A greenhouse robot's computer sits in a case on an open deck, in spray mist at 0 to 50 °C, and this part is the base that everything else in the case is fixed to. From the middle of its underside, with x lengthwise: M4 nuts in the deck wait at (±73, ±118); a stack of circuit boards stands on M3 rods at (-70, -33), (10, -33), (-66, 53) and (7.5, 53); a power converter is held by M4 at (-65, 92) and (45, 92). Under each of these six points the deck, 3 mm thick, has a 10 mm hole. End panels 2 mm thick close the case at x = ±95, and a cover 276 mm wide inside drops over it, held by two M4 screws in each side at x = ±50, 45 mm up. Technicians must reach the boards with the cover off. Ten a year.

Access comes first, so the base is a shallow tray: a floor with two sides only 56 mm high. With the cover off, the boards lift out upward. The sides still reach 11 mm past the cover's screws.

It is one piece of 2 mm DC01, laser-cut and folded twice. It measures 276 mm across to fit inside the cover and 186 mm long, so that the two end panels bring the case to 190. The panels are welded on all round, which closes the corners against mist.

Two millimetres is too thin for a good thread, and nobody can hold a nut behind the closed cover. The holes for cover, converter and board rods are therefore sized for press-in nuts, 5.4 mm for M4 and 4.2 mm for M3. The floor's six nuts are pressed in from below, so that screws and rods pull them into the sheet; they stand out by up to 2 mm, into the deck's 10 mm holes. The four holes to the deck are plain, 4.5 mm. Outer edges are broken by 0.3 mm, because hands reach over them.

The model, in FreeCAD:

```python
"""Control box."""

import FreeCAD as App
import Part
from FreeCAD import Vector

CLEAR = {3: 3.4, 4: 4.5, 5: 5.5, 6: 6.6, 8: 9, 10: 11, 12: 13.5}
CLINCH = {3: (4.2, 6.3, 1.5), 4: (5.4, 7.9, 2)}  # self-clinching nuts: hole in the sheet, body, height
EDGE_BREAK = 0.3  # large blanks that a hand meets go through the brush deburrer before they are folded; small pieces are tumbled
CASE_T = 2
CASE_TAB = 56
CONTROL_BOX = (190, 280, 214)
STACK_AT = (-30, 10)
STACK_HOLES = [(-40.0, -42.9), (40.0, -42.9), (-36.2, 42.9), (37.5, 42.9)]
CONVERTER_AT, CONVERTER_SCREWS = (-10, 92), [(-55, 0), (55, 0)]
SIDES = (-1, 1)
XY = App.Placement()
XZ = App.Placement(Vector(0, 0, 0), App.Rotation(Vector(1, 0, 0), 90))


def paired(points):
    """The points and their mirror images in the first coordinate."""
    return [(side * p[0], *p[1:]) for side in SIDES for p in points]


def rounded_block(a, b, z, r):
    """A block from z up to the top of the case, with its two lower edges along x rounded."""
    block = Part.makeBox(2 * a, 2 * b, CASE_TAB - z, Vector(-a, -b, z))
    lower = [e for e in block.Edges
             if abs(e.CenterOfMass.z - z) < 1e-6 and abs(e.CenterOfMass.y) > 1]
    return block.makeFillet(r, lower)


def break_edges(sheet, size):
    """Chamfers the outline of a case base, but not its round holes, on both sides of the sheet."""
    end = sheet.BoundBox.XMax
    edges = []
    for e in sheet.Edges:
        c = e.CenterOfMass
        on_outline = abs(abs(c.x) - end) < 1e-4 or abs(c.z - CASE_TAB) < 1e-4
        # the short edges across the thickness stay sharp
        if on_outline and e.Length > CASE_T + 0.01:
            edges.append(e)
    return sheet.makeChamfer(size, edges)


def holes(shape, plane, points, d):
    """Holes square to the plane, through all."""
    drills = []
    for x, y in points:
        drill = Part.makeCylinder(d / 2, 4000, Vector(x, y, -2000))
        drills.append(drill.transformed(plane.toMatrix()))
    return shape.cut(drills)


def moved(points, by):
    return [(p[0] + by[0], p[1] + by[1]) for p in points]


NUT_HOLE = CLINCH[4][0]


def floor_screws(size):
    return [(sx * (size[0] / 2 - 22), sy * (size[1] / 2 - 22)) for sx in SIDES for sy in SIDES]


COVER_SCREWS = paired([(50, CASE_TAB - 11)])  # (x, z) in each side of a case


def case_base(size, floor_hole):
    """Floor and low sides of a case; its two end panels are welded to them all round."""
    a, b = size[0] / 2 - CASE_T, size[1] / 2 - CASE_T
    base = rounded_block(a, b, 0, 2 * CASE_T).cut(rounded_block(a, b - CASE_T, CASE_T, CASE_T))
    base = holes(base, XY, floor_screws(size), floor_hole)
    return holes(base, XZ, COVER_SCREWS, NUT_HOLE)


box = case_base(CONTROL_BOX, CLEAR[4])
box = holes(box, XY, moved(STACK_HOLES, STACK_AT), CLINCH[3][0])
box = holes(box, XY, moved(CONVERTER_SCREWS, CONVERTER_AT), NUT_HOLE)
box = break_edges(box, EDGE_BREAK)

result = box
Part.show(result)
```
